A cable harness 6 mm thick runs along the axis of a robot's hollow joint and twists by up to 173.5° each way. A bracket at each end of the joint holds it, so that no plug takes the twist.

- Datum: the seat, where the joint's axis crosses it.
- Fixing: two M3 screws, 12 mm to one side of the axis and 20.8 mm to either side of the middle.
- The harness sits in a bought P-clip with a 9 mm band. The clip's flat lies 4.5 mm from the harness's centre, and its M3 screw 9.5 mm along that flat.
- The harness must stay on the axis.
- A bush flange of 6.4 mm radius, 1.5 mm high, surrounds the axis on the seat.
- Room: a round dish of 31 mm radius, 13.5 mm deep.
- Vacuum and launch vibration.
- 56 a year.

The clip's flat must stand parallel to the joint's axis while the seat lies square to it, so I need two faces at a right angle. One bend in 1.5 mm 5052 sheet gives them, and this alloy bends without cracking.

The foot is a strip 8 by 50 mm, which takes both screws and leaves 2.3 mm of metal beside each hole. The tab stands with its outer face 4.5 mm from the axis, which puts the clip's loop exactly round it. It is 9 mm wide, like the clip's band, and sits 9.5 mm off the middle, where the clip's screw falls. There its corner, rounded by the bend, passes the bush flange by about 0.6 mm. The screw hole is 8.5 mm up, so the whole band lies on the tab, and the tab ends at 13 mm, inside the dish.

The part in CadQuery (millimetres):

```python
"""Harness bracket."""

import math

import cadquery as cq

CLEARANCE = {3: 3.4, 4: 4.5, 5: 5.5, 6: 6.6}
BRAKE_RADIUS = 24
BRAKE_SCREWS = 3
HARNESS = 6
BRACKET = 1.5
BRACKET_FOOT = (8, 50)
CLIP_RADIUS = HARNESS / 2 + 1.5
CLIP_BAND = 9
CLIP_REACH = 9.5
CLIP_AT = 8.5
BRACKET_HEIGHT = CLIP_AT + CLIP_BAND / 2


def bracket_places():
    angle = math.radians(180 / BRAKE_SCREWS)
    return [(BRAKE_RADIUS * math.cos(angle), side * BRAKE_RADIUS * math.sin(angle)) for side in (-1, 1)]


def clip_frame():
    """On the bracket's tab, so that the clip's loop lies round the joint's axis."""
    return cq.Workplane("YZ", origin=(CLIP_RADIUS, CLIP_REACH, CLIP_AT))


foot, back = bracket_places()[0][0], CLIP_RADIUS + BRACKET
tab = (
    cq.Workplane("XZ", origin=(0, CLIP_REACH, 0))
    .moveTo(foot, 0)
    .lineTo(foot, BRACKET)
    .lineTo(back + BRACKET, BRACKET)
    .tangentArcPoint((back, 2 * BRACKET), relative=False)
    .lineTo(back, BRACKET_HEIGHT)
    .lineTo(CLIP_RADIUS, BRACKET_HEIGHT)
    .lineTo(CLIP_RADIUS, 2 * BRACKET)
    .tangentArcPoint((CLIP_RADIUS + 2 * BRACKET, 0), relative=False)
    .close()
    .extrude(CLIP_BAND / 2, both=True)
)
bracket = (
    cq.Workplane("XY")
    .center(foot, 0)
    .rect(*BRACKET_FOOT)
    .extrude(BRACKET)
    .edges("|Z")
    .fillet(3)
    .union(tab)
    .cut(cq.Workplane("XY").pushPoints(bracket_places()).circle(CLEARANCE[3] / 2).extrude(BRACKET))
    .cut(clip_frame().circle(CLEARANCE[3] / 2).extrude(BRACKET))
)

result = bracket
```
